One shaft carries a servo motor's rotor and drives a belt pulley. Positions run rearward from the flange face.

- Pulley: 19 k6, end at −40 mm; keyway 6 wide, 3.5 deep; M6 end thread.
- Rubber seal lips: nominal 20 mm, from −0.5 to 6.5 mm.
- Front bearing: 20 mm bore, 12 to 26 mm, held both ways; circlip DIN 471-20 in front.
- Rotor hubs: nominal 24 mm, 57 to 145 mm, with an 8 × 7 × 70 mm key centred at 101 mm and circlip DIN 471-24 behind.
- Rear bearing: 17 mm bore, 158 to 170 mm.
- Spacer and sensor rotor: 9.52 mm bore, 170 to 195 mm, clamped by an M4 end screw.
- Loads: 400 N across the shaft at −20 mm; 8.1 N m; 5000 rpm.

Need: 2,000 a year.

Bending is greatest near the front bearing. At the 19 mm circlip groove it is 400 × 32 / 673 = 19 MPa, and peak torque adds about 6 MPa of shear, modest for C45. The shaft is turned, its keyways milled, and its journals ground between 60° centres so that they share one axis.

The seal track is 19.94 mm across and needs hardening for the rubber lips. The front journal is 20.01 mm, so the track passes through the bearing without scraping. A 27 mm collar behind the journal stops the inner ring; the circlip holds its front.

The rotor seat is 24.02 mm for a shrink fit, with the same collar as its front stop. A 22 mm collar locates the rear bearing. Its journal ends 0.5 mm inside the bearing, and the tail ends 0.5 mm short of the clamped stack. The screw therefore presses the pieces together instead of bottoming on the shaft.

The model, in CadQuery:

```python
"""Shaft."""

from math import radians, tan
import cadquery as cq

LEAD_IN = 0.5
PLUG_D = 8
PLUG_PITCH = 1
STACK_Z, SHEET, SHEETS = 62, 0.5, 156  # the stator's steel sheets; the rotor hubs reach RING_T beyond them at each end
STACK_L = SHEET * SHEETS
STACK_END = STACK_Z + STACK_L
RING_T = 5
SEAT_D = 24
SLEEVE_FIT = 0.02
KEY_W = 8
KEY_H = 7
KEY_L = 70
KEY_SEAT = 4
KEY_SEAT_W, KEY_Z = KEY_W - 0.03, STACK_Z + STACK_L / 2  # P9, tight on the key
SHAFT_D, SHAFT_L, SHAFT_CHAMFER, SHOULDER_Z = 19, 40, 0.8, -3
KEYWAY_W = 6
KEYWAY_DEPTH = 3.5
KEYWAY_L = 35
END_TAP, END_THREAD, END_SINK, CENTRE_ANGLE = 6, 16, 7.5, 60
COLLAR_SHAFT_D, REAR_COLLAR_D, JOURNAL_FIT = 27, 22, 0.01
TRACK_RELIEF = 0.06  # the seal's track passes through the bearing untouched
FRONT_BEARING, FRONT_BEARING_Z = (20, 47, 14, 28.6), 12  # 6204-2RS
REAR_BEARING, REAR_BEARING_Z, SLIDING_FIT = (17, 40, 12, 24.4), 158, 0.02  # 6203-2RS
RETAINER_Z = FRONT_BEARING_Z + FRONT_BEARING[2]
SPRING_Z = REAR_BEARING_Z + REAR_BEARING[2]
CLIP_GROOVE_D = 19
CLIP_GROOVE_W = 1.3
ROTOR_CLIP_GROOVE_D, ROTOR_CLIP_Z = 22.9, STACK_END + RING_T + 0.1  # DIN 471 24
SPRING_H = 3
WALL_Z = SPRING_Z + SPRING_H
WALL_T = 6
FLOOR_Z = WALL_Z + WALL_T
RESOLVER_L = 16
RESOLVER_BORE = 9.52
CLAMP_GAP = 0.5
TAIL_Z = FLOOR_Z + RESOLVER_L
TAIL_THREAD = 10
TAIL_SINK = 5.5
PITCH = {3: 0.5, 4: 0.7, 6: 1, PLUG_D: PLUG_PITCH}


def turned(points):
    """The solid that an outline of (radius, z) sweeps about z."""
    return cq.Workplane("XZ").polyline(points).close().revolve(360, (0, 0, 0), (0, 1, 0))


def drilled_depth(d, thread):
    """Depth of a tap drill's full diameter under a blind thread."""
    return thread + 3 * PITCH[d]


def blind_tap(d, thread, sink):
    """A tapped blind hole from z = 0 downward, with its centre's countersink and its drill's point."""
    core, depth = (d - PITCH[d]) / 2, drilled_depth(d, thread)
    sink_depth = (sink - d) / 2 / tan(radians(CENTRE_ANGLE / 2))
    return turned([(0, 0), (sink / 2, 0), (d / 2, -sink_depth), (d / 2, -thread), (core, -thread), (core, -depth), (0, -depth - core * tan(radians(20)))])


def shaft_outline():
    """The shaft's outside, from its driving end."""
    end, front, rear = SHAFT_D / 2, (FRONT_BEARING[0] + JOURNAL_FIT) / 2, (REAR_BEARING[0] + JOURNAL_FIT) / 2
    collar, seat, rear_collar, tail = COLLAR_SHAFT_D / 2, (SEAT_D + SLEEVE_FIT) / 2, REAR_COLLAR_D / 2, (RESOLVER_BORE - SLIDING_FIT) / 2
    track, groove, clip = (FRONT_BEARING[0] - TRACK_RELIEF) / 2, CLIP_GROOVE_D / 2, FRONT_BEARING_Z - CLIP_GROOVE_W
    rotor_groove, rotor_clip = ROTOR_CLIP_GROOVE_D / 2, ROTOR_CLIP_Z + CLIP_GROOVE_W
    seat_end, journal_end, tail_end = STACK_END + RING_T + 4.5, SPRING_Z - CLAMP_GAP, TAIL_Z - CLAMP_GAP
    return [(end - SHAFT_CHAMFER, -SHAFT_L), (end, SHAFT_CHAMFER - SHAFT_L), (end, SHOULDER_Z), (track, SHOULDER_Z + LEAD_IN),
            (track, clip), (groove, clip), (groove, FRONT_BEARING_Z), (front, FRONT_BEARING_Z), (front, RETAINER_Z), (collar - LEAD_IN, RETAINER_Z), (collar, RETAINER_Z + LEAD_IN),
            (collar, STACK_Z - RING_T), (seat, STACK_Z - RING_T), (seat, ROTOR_CLIP_Z), (rotor_groove, ROTOR_CLIP_Z), (rotor_groove, rotor_clip), (seat, rotor_clip),
            (seat, seat_end - 1), (seat - LEAD_IN, seat_end), (rear_collar, seat_end), (rear_collar, REAR_BEARING_Z),
            (rear, REAR_BEARING_Z), (rear, journal_end - LEAD_IN), (rear - LEAD_IN, journal_end), (tail, journal_end), (tail, tail_end - LEAD_IN), (tail - LEAD_IN, tail_end)]


end_hole = blind_tap(END_TAP, END_THREAD, END_SINK).rotate((0, 0, 0), (1, 0, 0), 180).translate((0, 0, -SHAFT_L))
tail_hole = blind_tap(4, TAIL_THREAD, TAIL_SINK).translate((0, 0, TAIL_Z - CLAMP_GAP))
keyway = (
    cq.Workplane("YZ", origin=(SHAFT_D / 2 - KEYWAY_DEPTH, 0, -SHAFT_L))
    .slot2D(2 * KEYWAY_L, KEYWAY_W, 90)
    .extrude(KEYWAY_W)
)
key_seat = (
    cq.Workplane("YZ", origin=(SEAT_D / 2 - KEY_SEAT, 0, KEY_Z))
    .slot2D(KEY_L, KEY_SEAT_W, 90)
    .extrude(KEY_H)
)

shaft = (
    turned([(0, -SHAFT_L), *shaft_outline(), (0, TAIL_Z - CLAMP_GAP)])
    .cut(end_hole)
    .cut(tail_hole)
    .cut(keyway)
    .cut(key_seat)
)

result = shaft
```
